A helmet wearer pushes this piece, held on the chin strap by a loop of webbing 22 mm wide and 1.5 mm thick, into a ratchet buckle by feel and in gloves; it must then hold 2 kN and allow at least 15 mm of tightening in steps of 4 mm or less. The buckle is a steel channel with a flat floor 16 mm wide; measured from its lever's pin, the channel's mouth is at +14.5 mm, the other strap's slot begins at -40 mm, and a sprung pawl catches at about -11 mm; its face toward the mouth slopes at about 40°, so that a tooth pushed in lifts it. Beside the pin, two collars 11 mm apart leave 2.8 mm above the floor, and the lifted pawl clears 5.7 mm. Sweat and rain reach it, and 40,000 are needed a year.

Teeth, a tapered tip and a strap eye in one small, strong piece suit metal injection moulding. I use stainless steel 420, hardened, because it resists sweat and wear.

The blade is 16 mm wide to fit the floor and 2.6 mm thick, 0.2 mm less than the room under the collars. Eight teeth at 3 mm pitch give 21 mm of tightening. Each is 1.4 mm high, with a steep face that holds the pawl; those behind the first also have a 45° ramp that lifts it on the way in. The first has an upright front and lifts the pawl by the pawl's own slope. One tooth's root is 10 x 2.1 mm, so 2 kN shears it at 95 MPa.

The tip narrows to half width and thins from below, to find the channel. A tapered prow on the first tooth steers the 10 mm wide teeth between the collars from up to 2.5 mm off centre. Shoulders stop the blade at the mouth. Behind them, a 23.5 x 4 mm slot takes the webbing round a 6 mm bar, which bends at about 2,000 × 23.5/8/15.0 = 392 MPa. Square edges on the bar would cut into the webbing under load, so the rims of plate and slot are rounded to 0.5 mm, except under the tip.

CAD program (FreeCAD, mm):

```python
"""Tongue. Its tip is tapered both ways, to find the buckle."""

import FreeCAD as App
import Part
from FreeCAD import Vector

SLOT = (4, 23.5)
BAR = 6
EYE_W = 30
CHEEKS = (-31, 14.5)
TONGUE_W, TONGUE_T, TONGUE_TIP, TONGUE_SLOT, TOOTH, TOOTH_W, TEETH, PAWL, FLANK = 16, 2.6, -39, 21.5, (3, 1.4), 10, 8, -11, 0.3
PROW = [(-FLANK, TOOTH_W / 2), (-2.5, TOOTH_W / 2), (-6, 3)]  # half of the leading tooth, from its flank; it steers the teeth in between the lever's collars
OVERRUN = 0.5
RIM_R = 0.5  # on the rims of plate and slot, so that the bar doesn't cut the webbing


def mirrored(corners):
    """A half outline, with its mirror image across y = 0."""
    return corners + [(x, -y, r) for x, y, r in corners[::-1] if y]


def prism(points, direction):
    """The closed polygon through the points, extruded."""
    return Part.Face(Part.makePolygon(points + points[:1])).extrude(direction)


eye = [(TONGUE_TIP, TONGUE_W / 4, 2), (TONGUE_TIP + 6, TONGUE_W / 2, 4), (CHEEKS[1] + OVERRUN, TONGUE_W / 2, 0.5), (CHEEKS[1] + OVERRUN, EYE_W / 2, 2), (TONGUE_SLOT + SLOT[0] / 2 + BAR, EYE_W / 2, 3)]
corners = mirrored(eye)
tongue = prism([Vector(x, y, 0) for x, y, r in corners], Vector(0, 0, TONGUE_T))
for x, y, r in corners:
    middle = Vector(x, y, TONGUE_T / 2)
    edge = min(tongue.Edges, key=lambda e: e.CenterOfMass.distanceToPoint(middle))
    tongue = tongue.makeFillet(r, [edge])

slot = Part.makeBox(SLOT[0], SLOT[1], TONGUE_T, Vector(TONGUE_SLOT - SLOT[0] / 2, -SLOT[1] / 2, 0))
slot = slot.makeFillet(1, [e for e in slot.Edges if e.BoundBox.ZLength > TONGUE_T / 2])
ramp = prism(
    [Vector(TONGUE_TIP + x, -TONGUE_W, z) for x, z in [(-1, -1), (9.5, -1), (-1, 2)]],
    Vector(0, 2 * TONGUE_W, 0),
)
tongue = tongue.cut(slot)
rims = [e for e in tongue.Edges if e.BoundBox.ZLength < TONGUE_T / 2]
tongue = tongue.makeFillet(RIM_R, rims).cut(ramp)

profile = [(0, 0), (-FLANK, TOOTH[1]), (-FLANK - 0.4, TOOTH[1]), (0.9 - TOOTH[0], 0)]
tooth = prism(
    [Vector(PAWL + x, -TOOTH_W / 2, TONGUE_T + z) for x, z in profile],
    Vector(0, TOOTH_W, 0),
)
teeth = [tooth.translated(Vector(-k * TOOTH[0], 0, 0)) for k in range(TEETH)]

prow = prism(
    [Vector(x, y, TONGUE_T) for x, y in PROW + [(x, -y) for x, y in PROW[::-1]]],
    Vector(0, 0, TOOTH[1]),
).translated(Vector(PAWL - (TEETH - 1) * TOOTH[0], 0, 0))

result = tongue.multiFuse(teeth + [prow]).removeSplitter()
Part.show(result)
```
